An electronics box of about 0.3 kg, with the sensor that steadies a flying camera, hangs ahead of the camera's base on a thin deck and needs a brace to the cradle's side plate. The brace's two M4 threads lie in one plane: from the tilt axis, one is 23 mm ahead and 27 mm below on the side plate, the other 78 mm ahead and 83 mm below on a spacer from the box. The box moves 10 mm up or down with the base when the camera is balanced, and the brace must follow and lock again with the same screws; the tilt shaft's flange beside it has a 27 mm radius.

Both fixings share a plane, so a flat strip does the job. It is laser-cut from 3.04 mm 7075 sheet and tumbled, with no bending or drilling. The load is only 0.3 × 14.3 = 4.3 N, from gravity and 4.5 m/s² of acceleration in flight; the strip is there to stop the box nodding and disturbing its sensor.

The balance travel sets the slot. The screws are 78.5 mm apart in the middle position, 85.9 mm with the box 10 mm down and 71.7 mm with it 10 mm up. A slot with 15 mm between end centres allows 7.5 mm either way, which covers both. It lies along the strip, and the upper end has a plain 4.5 mm hole to swing about.

The strip is 10 mm wide with round ends. That leaves 2.75 mm beside the slot, and the upper end stays 30 mm from the tilt axis, clear of the shaft's flange.

The model, in CadQuery:

```python
"""Stay. Its slot follows the base's height."""

import math

import cadquery as cq

CLEARANCE = {2.5: 2.9, 3: 3.4, 4: 4.5, 5: 5.5, 6: 6.6}
SHEET = 3.04
STAY_TOP, STAY_BOTTOM, STAY_W, STAY_SLOT = (23, -27), (78, -83), 10, 15

top, bottom = cq.Vector(*STAY_TOP), cq.Vector(*STAY_BOTTOM)
along = (bottom - top).normalized()
end = bottom + along * (STAY_SLOT / 2)
middle = (top + end) * 0.5
angle = math.degrees(math.atan2(along.y, along.x))

stay = (
    cq.Workplane("XY")
    .moveTo(middle.x, middle.y)
    .slot2D((end - top).Length + STAY_W, STAY_W, angle)
    .moveTo(bottom.x, bottom.y)
    .slot2D(STAY_SLOT + CLEARANCE[4], CLEARANCE[4], angle)
    .moveTo(top.x, top.y)
    .circle(CLEARANCE[4] / 2)
    .extrude(SHEET)
)

result = stay
```
